In a small walking robot the ankle servo rides on the foot, and this piece holds it above the sole; 6,000 a year, indoors. Taking the ankle axis as datum, the servo's shaft lies on it and points forward, its case (22.8 x 12.2 mm, long side level) has its middle 5.3 mm outboard, and its ears bear on this piece from behind with M2 screws 28 mm apart, while the plate that the shaft drives begins 8 mm ahead of the ears' seat. The sole's top is 18 mm below the axis, with two slots of 5.75 x 3.4 mm, 5.75 mm either side of an M3 x 10 screw that comes up 5.3 mm outboard through 3 mm of sole; the servo stalls at 0.18 N m, and as the foot rocks by up to 55 degrees, whatever stands above the axis must keep within 27 mm of it.

The servo sits in a window, so a single flat plate will do: 3 mm acrylic, laser cut, 35 mm wide and 29 mm high above the sole. It leaves 5 mm before the driven plate, room for the M2 heads.

The window is 23.2 x 12.5 mm with 2.2 mm ear holes, each 2.4 mm from the side edge. At stall an ear screw carries 0.18 / 0.028 = 6.4 N. The upper corners have a 2.5 mm radius and swing at 24.5 mm from the axis, inside the 27 mm allowed.

Below, two tabs enter the sole, and the screw pulls on a nut in a cross-shaped slot, behind 2.5 mm of acrylic. The joint is centred under the servo case, not under the shaft, so the plate is symmetrical and cannot be fitted the wrong way round. The screw channel ends 3.95 mm below the window.

The part in OpenSCAD (millimetres):

```openscad
// Front upright. Carries the ankle servo; the ankle axis is the origin.

$fn = 96;

T = 3;                          // extruded acrylic sheet, 2.7 to 3.3 by ISO 7823-2
SHEET_TOL = 0.3;
LEAD_IN = 0.4;                  // chamfer on the tabs
M3_HOLE = 3.2;
M2_HOLE = 2.2;
JOINT_SCREW = 10;               // T-slot for an M3 screw and an ISO 4032 nut, drawn to 0.1 N m
POCKET_W = 5.7;
POCKET_H = 2.7;
CHANNEL_DEPTH = JOINT_SCREW - (T - SHEET_TOL) + 0.5;    // the screw's tip stays clear with the thinnest sheet
FOOT_NECK = 2.5;
SHAFT_OFFSET = 5.3;             // output from the middle of the case
EAR_PITCH = 28;
WINDOW_L = 23.2;
WINDOW_W = 12.5;
TAPE_T = 1;
SOLE_TOP = 2 * T + TAPE_T;
ANKLE_Z = 25;
UPRIGHT_W = 35;
UPRIGHT_TOP = 11;
UPRIGHT_R = 2.5;
FRONT_TABS = [5.75, 5.5];       // offset, width

shoulder = SOLE_TOP - ANKLE_Z;
eps = 0.01;

// Screw channel and nut pocket, from a shoulder on y = 0 into +y.
module t_slot(neck) {
    square([M3_HOLE, 2 * CHANNEL_DEPTH], center = true);
    translate([-POCKET_W / 2, neck])
        square([POCKET_W, POCKET_H]);
}

// Two tabs under a shoulder on y = 0, with lead-ins.
module tabs(offset, width) {
    for (x = [-offset, offset])
        translate([x, 0])
            polygon([
                [-width / 2, eps],
                [-width / 2, -T + LEAD_IN],
                [-width / 2 + LEAD_IN, -T],
                [width / 2 - LEAD_IN, -T],
                [width / 2, -T + LEAD_IN],
                [width / 2, eps]
            ]);
}

// Window and ear holes for an MG90S, about the middle of its case.
module servo_window() {
    square([WINDOW_L, WINDOW_W], center = true);
    for (x = [-EAR_PITCH / 2, EAR_PITCH / 2])
        translate([x, 0])
            circle(d = M2_HOLE);
}

// Plate from a shoulder on y = 0, with the top corners rounded.
module plate(width, height, r) {
    hull() {
        translate([-width / 2, 0])
            square([width, height - r]);
        for (x = [-width / 2 + r, width / 2 - r])
            translate([x, height - r])
                circle(r);
    }
}

linear_extrude(height = T, center = true)
    difference() {
        translate([SHAFT_OFFSET, shoulder])
            difference() {
                union() {
                    plate(UPRIGHT_W, UPRIGHT_TOP - shoulder, UPRIGHT_R);
                    tabs(FRONT_TABS[0], FRONT_TABS[1]);
                }
                t_slot(FOOT_NECK);
            }
        translate([SHAFT_OFFSET, 0])
            servo_window();
    }
```
